Fixtures and end plates are screwed to the granite table of a measuring machine. Granite can't hold a thread, so a threaded part is glued into each hole.

- Hole in the stone: 16.1 mm in diameter, 28.5 mm deep, flat bottomed.
- Thread for the user: M8 x 1.25, at least 16 mm of it usable.
- Nothing may stand above the lapped surface.
- Pull: 5 kN, from an M8 screw tightened to 8 N m. The glue is epoxy.
- Glue must not get into the thread from below.
- Inspection room, wiped with cleaning fluid; no rust on the stone.
- 4,000 a year.

At 4,000 a year this is bar work for a lathe. Stainless 303 cuts freely and doesn't stain the stone.

The body is 16 mm in diameter, which leaves 0.05 mm of glue all round, and 28 mm long; it is set 0.2 mm below the surface, on a bed of glue. A smooth cylinder would rely on the glue's grip on steel. Four grooves, 3 mm wide and 1 mm deep, let the epoxy key in instead. Their mouths add up to 4 x 3 x π x 16 = 603 mm², so 5 kN shears the glue there at 8.3 MPa.

The M8 thread is 20 mm deep and blind. About 2 mm of metal stays under the drill's point and keeps the glue out. At the grooves the wall is still 3 mm outside the thread. A 1 mm chamfer at the bottom leads the insert into its hole.

CAD program (OpenSCAD, mm):

```openscad
// Table insert.

$fn = 96;

eps = 0.3;

INSERT_D = 16;
INSERT_L = 28;
INSERT_GROOVE = [1, 3];  // depth, width
INSERT_GROOVES = [-6, -11.5, -17, -22.5];  // the epoxy keys into them
INSERT_THREAD = [8, 1.25, 20];  // M8 x 1.25: diameter, pitch, depth

// A blind tapped hole that goes down from the origin, with the core drill's run-out and tip.
module tapped(d, pitch, depth) {
    r = d / 2;
    core = (d - pitch) / 2;
    drilled = depth + 3 * pitch;
    rotate_extrude()
        polygon([
            [0, eps], [r, eps], [r, -depth], [core, -depth],
            [core, -drilled], [0, -drilled - core * tan(31)]
        ]);
}

module insert() {
    r = INSERT_D / 2;
    difference() {
        rotate_extrude()
            difference() {
                polygon([
                    [0, 0], [r - 0.3, 0], [r, -0.3],
                    [r, 1 - INSERT_L], [r - 1, -INSERT_L], [0, -INSERT_L]
                ]);
                for (z = INSERT_GROOVES)
                    translate([r - INSERT_GROOVE[0], z - INSERT_GROOVE[1] / 2])
                        square([INSERT_GROOVE[0] + eps, INSERT_GROOVE[1]]);
            }
        tapped(INSERT_THREAD[0], INSERT_THREAD[1], INSERT_THREAD[2]);
    }
}

insert();
```
